At the bottom of a robot's chest, this part holds the drive that turns the torso on the waist, and it must stop the turn just past 90° to each side of straight ahead. With the drive's output face as zero and its axis upright, the drive's body is 90 mm across and seats 11 mm above zero, with a 63 mm locating lip and eight M4 threads on a 75 mm circle; two upright chest plates stand 50 mm before and behind the axis, with 4.5 mm holes 31 and 42 mm to each side at height 6, and the turning link below carries a hardened 5 mm pin, 45 mm behind the axis, that stands 4.5 mm above zero, and a rear ear, 62 to 70 mm behind the axis, that stands 0.6 mm above zero. It bears 150 N m of turning and 200 N m of tilting; 100 are needed a year.

The chest plates fix the length at 100 mm, and the drive's seat fixes the thickness: 10 mm leaves 1 mm of air above the turning link's top face, and 0.4 mm above its rear ear, which passes under the plate's corners as the torso turns. I make it 104 mm wide, to take in the outer screws.

Four M4 threads in each end face join it to the chest plates. At 200 N m of tilt each end carries 2 kN, or 0.5 kN a screw. The drive's screw heads sink 4.4 mm into the underside, clear of the link.

The stop is a curved groove in the same face, 5.4 mm wide and 4 mm deep. It lets the pin travel 94° each way, so the controller stops the torso first. At the drive's peak the pin presses with 150 / 0.045 = 3.3 kN on 5 x 3.5 mm, or 190 MPa. 6061 bears that, but a hard run into the stop would mark it. Plate milled from both faces gives the bore, seats and groove.

The model, in CadQuery:

```python
"""Waist plate."""

import math
import cadquery as cq

HEAD = {2: (3.8, 2), 2.5: (4.5, 2.5), 3: (5.5, 3), 4: (7, 4), 5: (8.5, 5), 6: (10, 6), 8: (13, 8)}   # ISO 4762: diameter, height
CLEAR = {2: 2.4, 2.5: 2.9, 3: 3.4, 4: 4.5, 5: 5.5, 6: 6.6, 8: 9}
SINK = {2: 4.4, 2.5: 5.2, 3: 6.2, 4: 7.8, 5: 9.5, 6: 11, 8: 14.5}
PITCH = {2: 0.4, 2.5: 0.45, 3: 0.5, 4: 0.7, 5: 0.8, 6: 1, 8: 1.25}
SINK_EXTRA = 0.4


class Bolts:
    """A bolt circle."""

    def __init__(self, pcd, m, count, start=0):
        self.pcd = pcd
        self.m = m
        self.count = count
        self.start = start


def tap_depth(m, engaged):
    """How deep a blind hole is drilled for a screw that goes in so far."""
    return math.ceil(engaged + 3.5 * PITCH[m])


class Module:
    """One size of joint module. z = 0 is the output face; gear, motor, brake and board lie below it."""

    def __init__(self, flange_d, flange_t, fixing):
        self.flange_d = flange_d
        self.flange_t = flange_t
        self.fixing = fixing       # link, bearing and circular spline to the housing

    ring_bore = property(lambda s: s.flange_d + 3)
    ring_t = property(lambda s: s.flange_t - RING_GAP)


RING_GAP = 1
J25 = Module(60, 11, Bolts(75, 4, 8, 22.5))


def cut_ring(plate, j):
    """The bore and the sunk screw holes of a plate that holds a module."""
    return (
        plate.faces("<Z").workplane(origin=(0, 0, 0))
        .hole(j.ring_bore)
        .faces("<Z").workplane(origin=(0, 0, 0))
        .polarArray(j.fixing.pcd / 2, j.fixing.start, 360, j.fixing.count)
        .cboreHole(CLEAR[j.fixing.m], SINK[j.fixing.m], HEAD[j.fixing.m][1] + SINK_EXTRA)
    )


STOP_PIN = (5, 10)
STOP_DEEP = 4
OVERRUN = 4
WAIST_STOP = (45, 0, 90)


def stop_groove(stop):
    r, turn, swing = stop
    half = (STOP_PIN[0] + 0.4) / 2
    reach = swing + OVERRUN

    def polar(radius, angle, along=0):
        """The point at that radius and angle, moved along the tangent."""
        t = math.radians(angle)
        return (radius * math.cos(t) - along * math.sin(t), radius * math.sin(t) + along * math.cos(t))

    return (
        cq.Workplane("XY", origin=(0, 0, RING_GAP))
        .moveTo(*polar(r + half, turn - reach))
        .threePointArc(polar(r + half, turn), polar(r + half, turn + reach))
        .threePointArc(polar(r, turn + reach, half), polar(r - half, turn + reach))
        .threePointArc(polar(r - half, turn), polar(r - half, turn - reach))
        .threePointArc(polar(r, turn - reach, -half), polar(r + half, turn - reach))
        .close()
        .extrude(STOP_DEEP)
    )


CHEST_X = 50
WAIST_PLATE_Y = 52
CHEST_SCREWS = [(y, RING_GAP + J25.ring_t / 2) for y in (-42, -31, 31, 42)]

plate = (
    cq.Workplane("XY", origin=(0, 0, RING_GAP))
    .rect(2 * CHEST_X, 2 * WAIST_PLATE_Y)
    .extrude(J25.ring_t)
)
plate = cut_ring(plate, J25)
plate = plate.cut(stop_groove(WAIST_STOP))

chest_holes = (
    cq.Workplane("YZ", origin=(CHEST_X, 0, 0))
    .pushPoints(CHEST_SCREWS)
    .circle(4 / 2)
    .extrude(-tap_depth(4, 7))
)
plate = plate.cut(chest_holes).cut(chest_holes.mirror("YZ"))

result = plate
```
